- One half of a front caster wheel for a robotic mower; two halves make a wheel.
- Datum: the wheel's axis and its middle plane.
- The axis lies 38 mm above the lawn. It is a fixed 10 mm steel rod.
- Two sealed ball bearings, 10 × 22 × 6, run on the rod, one at each side of the wheel.
- Washers on the rod leave 40.6 mm for the whole wheel.
- The bent rod passes 48 mm from the axis at its nearest.
- Load: up to 70 N on one wheel, half the mower's weight, while rolling at 0.6 m/s and swivelling on turf.
- Mud, wet clippings, hose water, sun.
- Seasonal staff assemble it, so a wrong pairing must be impossible.
- 80,000 halves a year.

Two hollow halves give a broad, light wheel with even walls, which one solid moulding 40 mm wide couldn't have. PP is cheap, sheds mud and welds well, and the halves are welded at the middle plane.

Both halves come from the same mould. Each has two pegs and two sockets, all 21 mm from the axis and a quarter turn apart, so a half turned over, and by a quarter turn, always fits its twin. At 80,000 a year that saves a second tool and a sorting error.

The wheel is 76 mm across at its middle, and its shoulders are rounded by 12 mm so that it swivels without cutting into the turf. Tread and side are about 3 mm thick.

The bearing presses into a seat 6 mm deep that narrows from 21.96 to 21.83 mm, against a ledge about 1.5 mm wide. The finished wheel must be 40 mm wide, which leaves 0.6 between the washers. A hot plate melts away about 0.5 mm of each half, so halves 20 mm wide would make a wheel 39 mm wide, with 1.6 between the washers. The tread and the tube round the rod therefore each run 0.5 mm past the middle plane: the half is moulded 20.5 mm wide, pegs aside, and two of them lose 1 mm and end up 40 mm wide. The sockets stop at the middle plane, clear of the hot plate, which needs holes for the pegs.

The part in CadQuery (millimetres):

```python
"""Caster half. Half a hollow wheel with a seat for its bearing; two pegs find the sockets of its twin."""

import math
import cadquery as cq

CASTER_R = 38
CASTER_W = 40
CASTER_BEARING = (22, 6)
WELD_MELT = 0.5  # tread and tube run that far past the middle plane, and the weld takes it away


def lean(height, angle):
    return abs(height) * math.tan(math.radians(angle))


def post(z0, z1, d, angle=0.7):
    """A round boss from its root z0 to its tip z1, where it is d across."""
    direction = cq.Vector(0, 0, math.copysign(1, z1 - z0))
    return cq.Solid.makeCone(d / 2 + lean(z1 - z0, angle), d / 2, abs(z1 - z0), cq.Vector(0, 0, z0), direction)


def cored(mouth, end, d):
    """A moulded hole that is d across at its mouth and narrows toward its end."""
    return post(mouth, end, d - 2 * lean(end - mouth, 0.6), 0.6)


def boss(z0, z1, d, pilot):
    """A boss with a cored hole, from its root z0 to its tip z1; here it takes a peg."""
    return post(z0, z1, d).cut(cored(z1, z0, pilot))


def rim(radius):
    """Picks the circular edges of that radius."""
    return lambda edge: edge.geomType() == "CIRCLE" and abs(edge.radius() - radius) < 0.01


side, seat, floor = CASTER_W / 2, CASTER_BEARING[0] / 2 - 0.02, CASTER_W / 2 - CASTER_BEARING[1]

# the half section (radius, z), revolved about Z
half = (
    cq.Workplane("XZ")
    .polyline([
        (seat - 1.3, -WELD_MELT),
        (seat + 1, -WELD_MELT),
        (seat + 1.2, floor - 3),
        (seat + 2.9, floor - 1.5),
        (seat + 3, side - 3),
        (CASTER_R - 4, side - 3),
        (CASTER_R - 3, -WELD_MELT),
        (CASTER_R, -WELD_MELT),
        (CASTER_R - 1, side),
        (seat + 0.5, side),
        (seat, side - 0.5),
        (seat - lean(side - floor, 0.6), floor),
        (seat - 1.5, floor),
    ])
    .close()
    .revolve(360, (0, 0, 0), (0, 1, 0))
)

# the inner bend first, so that the wall is thick enough for the outer one
half = half.edges().filter(rim(CASTER_R - 4)).fillet(9)
half = half.edges().filter(rim(CASTER_R - 1)).fillet(12)

peg, socket = post(side - 2, -3, 3.1), boss(side - 2, 0, 6.5, 3.3)
pegs = cq.Workplane("XY").pushPoints([(21, 0), (-21, 0)]).eachpoint(lambda loc: peg.moved(loc))
sockets = cq.Workplane("XY").pushPoints([(0, 21), (0, -21)]).eachpoint(lambda loc: socket.moved(loc))

result = half.union(pegs).union(sockets)
```
